A bait boat carries three fishing lines, each hanging by a loop on a small pin until a solenoid draws the pin back. Positions are along the pin's axis, outward from the deck wall's face.

- Head: stainless steel, 3.0 mm bore from 9 mm to its open end at 19.5 mm. A slit for the loop crosses the bore from 15 to 17 mm. An O-ring sits round the bore at 10 to 11.3 mm.
- Behind 9 mm is a chamber, which narrows to 9 mm across below 4.8 mm.
- Return spring: 8 mm outside, 7 mm inside, from −10 mm to a seat on the pin at 8 mm. It pushes outward with 3 N.
- Solenoid plunger: face at −6 mm, with an M3 thread 8 mm deep.
- Stroke: 5 mm inward. The slit must then be free, and the O-ring must still seal.
- The loop pulls sideways with 5 N.

Fresh water and dirt; 900 a year.

Everything on this pin is round, so one turning from free-cutting brass does all the jobs, and it slides well in a wet steel bore.

The front is 2.95 mm across and ends at 19 mm. It crosses the slit and enters the jaw beyond by 2 mm, so the loop hangs on a pin held at both sides. Drawn back 5 mm, the tip stops at 14 mm. That is 1 mm behind the slit, yet still beyond the O-ring. The tip is tapered so that it finds the jaw again.

A collar 8.5 mm across and 1 mm thick lies at 8 to 9 mm. The spring pushes on its back, and its front stops on the chamber's floor. It also passes into the 9 mm bore on the inward stroke.

Behind it a 5 mm stem runs inside the spring with 1 mm to spare all round, and its shoulder seats on the plunger. The M3 stud is 6 mm long, with an undercut so that the shoulder meets the plunger's face squarely.

The part in CadQuery (millimetres):

```python
"""Release pin."""

import cadquery as cq

RELEASE_CHAMBER = 9
SLIT_TO = 17
RELEASE_PIN_D, RELEASE_PLAY, PIN_TIP = 3, 0.05, SLIT_TO + 2  # drawn back, the tip stands 1 mm behind the slit
COLLAR_D, COLLAR_Z, PLUNGER_Z, PIN_STUD = 8.5, RELEASE_CHAMBER - 1, -6, 6  # the collar stops on the chamber's floor


def turned(*profile):
    """A half section (radius, z) to revolve about z."""
    return cq.Workplane("XZ").polyline(profile).close()


def release_pin_profile():
    r, end = (RELEASE_PIN_D - RELEASE_PLAY) / 2, PLUNGER_Z - PIN_STUD
    return [(0, end), (1.1, end), (1.5, end + 0.4), (1.5, PLUNGER_Z - 1.3), (1.15, PLUNGER_Z - 1.3), (1.15, PLUNGER_Z), (2.5, PLUNGER_Z), (2.5, COLLAR_Z), (COLLAR_D / 2, COLLAR_Z),
            (COLLAR_D / 2, RELEASE_CHAMBER), (r, RELEASE_CHAMBER), (r, PIN_TIP - 0.5), (r - 0.3, PIN_TIP), (0, PIN_TIP)]


result = turned(*release_pin_profile()).revolve(360, (0, 0, 0), (0, 1, 0))
```
